For stuffing, the crank of a sausage stuffer goes on this shaft, which turns a larger gear beside it. All distances run along the shaft, from the machine's middle toward the crank.

- Gear: 43 teeth, module 1.5, 20 degrees, profile shift -0.3, lying from 42 to 56 mm. The axes are 42 mm apart, and the reduction is about 3.3 to 1.
- Inner bush: 12 mm bore, from 25.5 mm to its flange's face at 37.5 mm.
- Outer bush: 18 mm bore, from 74 to 92 mm, in a 24 mm housing bore. The shaft is pushed in through that bore, and the bush follows.
- These two bushes also keep the shaft in place endways; it needs a little play.
- A frame sheet at 92 to 94 mm has a 15 mm hole.
- Crank: 11.2 mm square socket, covering 110 to 131 mm; up to 38 N m.
- The crank end gets wet with salt water.
- Yearly number: 2,000.

What limits the pinion is the 24 mm bore it has to pass. With 13 teeth and a profile shift of 0.3 it is 23.4 mm across; a fourteenth tooth would make it 24.9. The shift also keeps the hob from undercutting so few teeth, and it matches the gear's -0.3.

The 38 N m puts 3.9 kN on the teeth, roughly 560 MPa at the root over the gear's 14 mm. So pinion and shaft are one piece of 16MnCr5, hobbed, case hardened and ground. The teeth are 16 mm long and overlap the gear at both ends.

A shoulder at 38 mm and a collar face at 73.5 mm each stand 0.5 mm off their bush, which holds the shaft with 1 mm of play in all. Between teeth and collar a 16 mm neck gives the hob its run-out.

The 11 mm square sees 38,000 / (0.208 x 11³) = 137 MPa in torsion, an easy load for this steel. Nickel plating keeps it from rusting.

The part in CadQuery (millimetres):

```python
"""Slow shaft."""

from math import acos, cos, pi, radians, sin, tan
import cadquery as cq

UPRIGHT_X = 92
PRESSURE_ANGLE, SHIFT, BACKLASH = 20, 0.3, 0.1
GEAR_M = 1.5
PINION_TEETH = 13
SHAFT_PLAY, END_PLAY, ROOT_R = 0.06, 0.5, 0.8
SLOW_TIP_D = 12
SLOW_NECK_D = 16
SLOW_JOURNAL_D = 18
SLOW_TIP, SLOW_THRUST, SLOW_TEETH, SLOW_COLLAR_D = 20, 38, (41, 57), 22
FAST_BUSH_L, SLOW_BUSH_L = 20, 18  # ISO 2795
DRIVE_D, SQUARE, SQUARE_X, SHAFT_END = 14, 11, 98, 131
FAST_COLLAR, SLOW_COLLAR = UPRIGHT_X - FAST_BUSH_L, UPRIGHT_X - SLOW_BUSH_L - END_PLAY  # these faces run on the bushes' ends
SHOULDER_X = UPRIGHT_X - 2 * END_PLAY
POST_X = FAST_COLLAR


def turned(outline, roots=()):
    """A round body about z, from the (diameter, z) corners of its outside. roots: the inside corners that are rounded."""
    start = (0, outline[0][1])
    section = cq.Sketch().polygon([start, *[(d / 2, z) for d, z in outline], (0, outline[-1][1]), start])
    for d, z in roots:
        section = section.reset().vertices(cq.selectors.NearestToPointSelector((d / 2, z, 0))).fillet(ROOT_R)
    return cq.Workplane("XZ").placeSketch(section.reset()).revolve(360, (0, 0, 0), (0, 1, 0))


def tip_d(module, teeth, shift):
    return module * (teeth + 2 + 2 * shift)


def tooth_gaps(module, teeth, shift, z, length):
    """The gaps of an involute wheel that has a tooth on +x, cut from z over the length."""
    alpha, pitch = radians(PRESSURE_ANGLE), module * teeth / 2
    base, root, tip = pitch * cos(alpha), pitch + module * (shift - 1.25), pitch + module * (shift + 1.1)
    half_gap = (module * (pi / 2 - 2 * shift * tan(alpha)) + BACKLASH) / (2 * pitch)

    def flank(r):
        roll = acos(min(base / r, 1))
        angle = half_gap + tan(roll) - roll - tan(alpha) + alpha
        return r * cos(angle), r * sin(angle)

    start = max(base, root + 0.3 * module)
    side = [flank(start + (tip - start) * (k / 5) ** 1.5) for k in range(6)]
    other_side = [(x, -y) for x, y in reversed(side)]
    root_y = side[0][1] - 0.2 * module
    gap = (
        cq.Workplane("XY", origin=(0, 0, z))
        .moveTo(root, -root_y)
        .lineTo(root, root_y)
        .lineTo(*side[0])
        .spline(side[1:], includeCurrent=True)
        .lineTo(tip, 0)
        .lineTo(*other_side[0])
        .spline(other_side[1:], includeCurrent=True)
        .close()
        .extrude(length)
    )
    gaps = [gap.val().rotate((0, 0, 0), (0, 0, 1), (k + 0.5) * 360 / teeth) for k in range(teeth)]
    return cq.Workplane(obj=cq.Compound.makeCompound(gaps))


def drive_end(collar_d, collar, journal):
    """The outline of a shaft from the collar behind its bush to its end."""
    relief = [(journal - 1, collar), (journal - 1, collar + 1.5), (journal, collar + 2.5)]
    return [(collar_d, collar - 0.5), (collar_d - 1, collar), *relief, (journal, SHOULDER_X - 0.5), (journal - 1, SHOULDER_X),
            (DRIVE_D, SHOULDER_X), (DRIVE_D, SHAFT_END - 2), (DRIVE_D - 4, SHAFT_END)]


def pinion_end(tip, tip_dia, shoulder, neck, teeth, outer):
    """The outline of a shaft from its inner tip to the neck in which the hob runs out.."""
    relief = [(tip_dia, shoulder - 2.5), (tip_dia - 1, shoulder - 1.5), (tip_dia - 1, shoulder)]
    return [(tip_dia - 2, tip), (tip_dia, tip + 1), *relief, (neck, shoulder), (neck, teeth[0]),
            (outer - 1, teeth[0]), (outer, teeth[0] + 0.5), (outer, teeth[1]), (neck, teeth[1] + (outer - neck) / 2)]


def slow_outline(stock=0):
    tip, journal = (d - SHAFT_PLAY + stock for d in (SLOW_TIP_D, SLOW_JOURNAL_D))
    return [*pinion_end(SLOW_TIP, tip, SLOW_THRUST, SLOW_NECK_D, SLOW_TEETH, tip_d(GEAR_M, PINION_TEETH, SHIFT)),
            (SLOW_NECK_D, POST_X - (SLOW_COLLAR_D - SLOW_NECK_D) / 2), (SLOW_COLLAR_D, POST_X), *drive_end(SLOW_COLLAR_D, SLOW_COLLAR, journal)]


outline = slow_outline()
module = GEAR_M
teeth = SLOW_TEETH

body = turned(outline, roots=[outline[4], outline[6], outline[-8], outline[-3]])
body = body.cut(tooth_gaps(module, PINION_TEETH, SHIFT, teeth[0], teeth[1] - teeth[0] + 2.5 * module))

around_square = (
    cq.Workplane("XY", origin=(0, 0, SQUARE_X))
    .circle(DRIVE_D)
    .rect(SQUARE, SQUARE)
    .extrude(SHAFT_END - SQUARE_X)
)

result = body.cut(around_square)
```
